The front of a robot's head, a 114 mm ball. Datum: its centre, on the nodding axis; x left, y back, z up.

- Rear shell meets it at y −4. Four M3 screws at x ±40, z ±18 come from behind, through a fork whose front is at y −9.
- Visor: 1.5 mm sheet, inner radius 55.6, flush from brow to chin.
- Eyes: 11 × 22 ovals, turned 24° to each side, at z −2. Their carrier has two small screws at x 0, z 8 and −12, seated at y −46.
- Camera: 14 mm lens, front at (12.5, −33.6, 40.9), looking 25° up; board 18 behind, two screws 21 apart and 12.5 below the lens's axis.
- Microphones: 7.2 × 4, fronts at (0, −35.3, 40) and (−12.5, −33.4, 39.6), also 25° up.
- Neck post, 25 × 19, enters below; the head nods 20° down, 30° up.

The robot may be lifted by its head, 55 N, and a hand may lean on the head with 100 N. Warm air must escape. 40 a year.

Nearly everything in the head hangs on this shell, at odd angles. PA12 powder printing builds the posts and seats in one piece with the skin, and the outside is painted.

The wall is 3 mm, because the visor's recess takes 1.5 mm of it and 1.5 mm must remain behind. That depth brings the visor's face within about 0.1 mm of the ball. A dish in the brow, 1 mm deep, surrounds the camera and microphones.

Four 8 mm posts take M3 inserts; a 55 N lift is about 14 N each if they share it, and a leaning hand's 100 N is 25 N each. Thinner posts take thread-forming screws for the eyes' carrier and the camera. The microphones sit in pockets behind ports of 6 and 5 mm. They set the depth of the dish: were it as deep as the visor's recess, the skin over the rim of the pocket at x −12.5 would thin to 0.3 mm, too little for this process; at 1 mm, over 0.8 mm is left.

Below, a 32 mm wide slot clears the neck post through the whole nod. Its front edge sets how low the visor's recess may reach, which is z −46.5 in the middle. With the recess 1 mm lower, the slot would run into it, and the lip under the chin, 32 mm long and 2 mm wide, would hang by its two ends alone, up to 0.17 mm clear of the wall. Here the lip has a root of about 1.6 mm. The visor's own lower edge has to rise by the same 1 mm, to z −46.2 in the middle; that is asked of the visor's designer. At the seam a 2.5 mm slit, 76 mm long, lets warm air out at the crown.

The model, in CadQuery:

```python
"""Face shell. With the visor's recess, and the dished brow with camera and microphones."""

import math
import cadquery as cq

HEAD_R = 57
RANGE = {"neck pan": (-75, 75), "neck tilt": (-20, 30), "shoulder pitch": (-45, 135), "shoulder roll": (0, 90), "elbow": (0, 90)}  # from upright, arms hanging
HEAD_WALL = 3
PILOT = 1.7  # for thread-forming screws of 2.2
M3_INSERT = 4
M3_BOSS = 8
NECK_POST = (25, 19)
SEAM_Y, SLIT, SLIT_HALF = -4, 2.5, 38
VISOR_LINE = [(0, 29.5), (13, 30), (23, 32.5), (30, 36), (36, 37), (42, 33.5), (47.5, 25), (51.5, 13), (50.5, 4), (46, -3.5), (38, -9.5), (28, -14), (22, -17)]
VISOR_CHIN = [(19.5, -21), (18, -43.5), (0, -46.2)]  # 1 lower, and the neck's slot would part the lip under it from the wall
VISOR_DEPTH = 1.5
BROW_ANGLE, BROW_DEPTH = 47, 1  # leaves 0.8 of skin over the microphones' pockets
EYE, EYE_ANGLE, EYE_Z = (11, 22), 24, -2
MASK_SCREWS = (8, -12)
MASK_Y = -46
CAMERA_AT, SENSOR_RISE, CAMERA_LENS, CAMERA_L = (12.5, -33.6, 40.9), 25, 14, 18
CAMERA_SCREWS = [(-10.5, -12.5), (10.5, -12.5)]  # in the camera's board: 21 apart, 12.5 below the lens's axis
MICROPHONES, MICROPHONE = [((0, -35.3, 40), 6), ((-12.5, -33.4, 39.6), 5)], (7.2, 4)  # seat and port; boot
HEAD_SCREWS, FORK_Y = [(x, z) for x in (-40, 40) for z in (-18, 18)], (-9, -5)
NECK_SLOT = 32
BACK = (0, 1, 0)
LEFT = (1, 0, 0)


def facing(at, rise):
    """A plane at a point, facing the front and raised by an angle, with its x to the left."""
    a = math.radians(rise)
    return cq.Plane(at, LEFT, (0, -math.cos(a), math.sin(a)))


def rod(plane, d, z0, z1, points=((0, 0),)):
    """Bosses or holes along the plane's normal, from z0 to z1."""
    return cq.Workplane(plane).workplane(offset=z0).pushPoints(points).circle(d / 2).extrude(z1 - z0)


def ball(r):
    """A sphere with its seam behind and its poles at the sides."""
    return cq.Workplane(cq.Plane((0, 0, 0), BACK, LEFT)).sphere(r)


HEAD_POSTS = cq.Plane.named("XZ", (0, FORK_Y[0], 0))
MASK_POSTS = cq.Plane.named("XZ", (0, MASK_Y, 0))
MASK_POINTS = [(0, z) for z in MASK_SCREWS]
CAMERA = facing(CAMERA_AT, SENSOR_RISE)
EARS = [facing(at, SENSOR_RISE) for at, _ in MICROPHONES]
CLEAR_WAY = 200


def visor_outline(grow=0):
    """Seen from the front, x across and y up."""
    wider = lambda points: [(x + grow * x / math.hypot(x, z), z + grow * z / math.hypot(x, z)) for x, z in points]
    line, (cheek, jaw, chin) = wider(VISOR_LINE), wider(VISOR_CHIN)
    flip = lambda p: (-p[0], p[1])
    cheek, jaw = [(x + grow / 2, z) for x, z in (cheek, jaw)]
    return (
        cq.Workplane("XZ")
        .spline([flip(p) for p in line[:0:-1]] + line)
        .radiusArc(cheek, -6)
        .lineTo(*jaw)
        .threePointArc(chin, flip(jaw))
        .lineTo(*flip(cheek))
        .radiusArc(flip(line[-1]), -6)
        .close()
    )


def neck_slot():
    room = math.degrees(math.asin((NECK_POST[1] / 2 + 1.2) / (HEAD_R - HEAD_WALL)))
    front, back = (math.radians(a + room * math.copysign(1, a)) for a in RANGE["neck tilt"])
    edge = lambda a, r: (r * math.sin(a), -r * math.cos(a))
    outline = [edge(front, 45), edge(front, 80), edge(back, 80), edge(back, 45)]
    return cq.Workplane("YZ").polyline(outline).close().extrude(NECK_SLOT / 2, both=True)


inner, brow = HEAD_R - HEAD_WALL, facing((0, 0, 0), BROW_ANGLE)
recesses = visor_outline(0.3).extrude(HEAD_R + 1).cut(ball(HEAD_R - VISOR_DEPTH))
dish = (
    cq.Workplane(brow)
    .workplane(offset=46)
    .ellipse(20, 5)
    .workplane(offset=14)
    .ellipse(29, 16)
    .loft()
    .cut(ball(HEAD_R - BROW_DEPTH))
)
camera_rib = (
    cq.Workplane(CAMERA)
    .workplane(offset=-CAMERA_L + 5)
    .center(0, CAMERA_SCREWS[0][1])
    .rect(21, 2)
    .extrude(12 + CAMERA_L - 5)
)
room = (
    ball(inner)
    .cut(rod(HEAD_POSTS, M3_BOSS, 0, 50, HEAD_SCREWS))
    .cut(rod(MASK_POSTS, 5.5, 0, 12, MASK_POINTS))
    .cut(rod(CAMERA, 5.5, -CAMERA_L, 30 - CAMERA_L, CAMERA_SCREWS))
    .cut(camera_rib)
    .cut(rod(CAMERA, CAMERA_LENS + 3.5, -8, 8))
)
for ear in EARS:
    room = room.cut(rod(ear, MICROPHONE[0] + 3, -MICROPHONE[1], 8))

behind = cq.Workplane(origin=(0, SEAM_Y, 0)).box(CLEAR_WAY, 60 - SEAM_Y, CLEAR_WAY, centered=(True, False, True))
vent = cq.Workplane(origin=(0, SEAM_Y - SLIT, 30)).box(2 * SLIT_HALF, SLIT - SEAM_Y, 30, centered=(True, False, False))
face = (
    ball(HEAD_R)
    .cut(room)
    .cut(behind)
    .cut(recesses)
    .cut(dish)
    .cut(vent)  # vent across the crown
    .cut(neck_slot())
)
eye = cq.Workplane("XZ", origin=(0, -50, EYE_Z)).ellipse((EYE[0] + 0.3) / 2, (EYE[1] + 0.3) / 2).extrude(10)
for s in (1, -1):
    face = face.cut(eye.rotate((0, 0, 0), (0, 0, 1), s * EYE_ANGLE))
face = face.cut(rod(CAMERA, CAMERA_LENS + 0.3, -9, 12))
for ear, (_, port) in zip(EARS, MICROPHONES):
    face = face.cut(rod(ear, port, -1, 10)).cut(rod(ear, MICROPHONE[0] + 0.3, -MICROPHONE[1] - 6, 0))
face = (
    face.cut(rod(HEAD_POSTS, M3_INSERT, 0, 7.5, HEAD_SCREWS))
    .cut(rod(MASK_POSTS, PILOT, 0, 6, MASK_POINTS))
    .cut(rod(CAMERA, PILOT, -CAMERA_L, 6 - CAMERA_L, CAMERA_SCREWS))
)

result = face
```
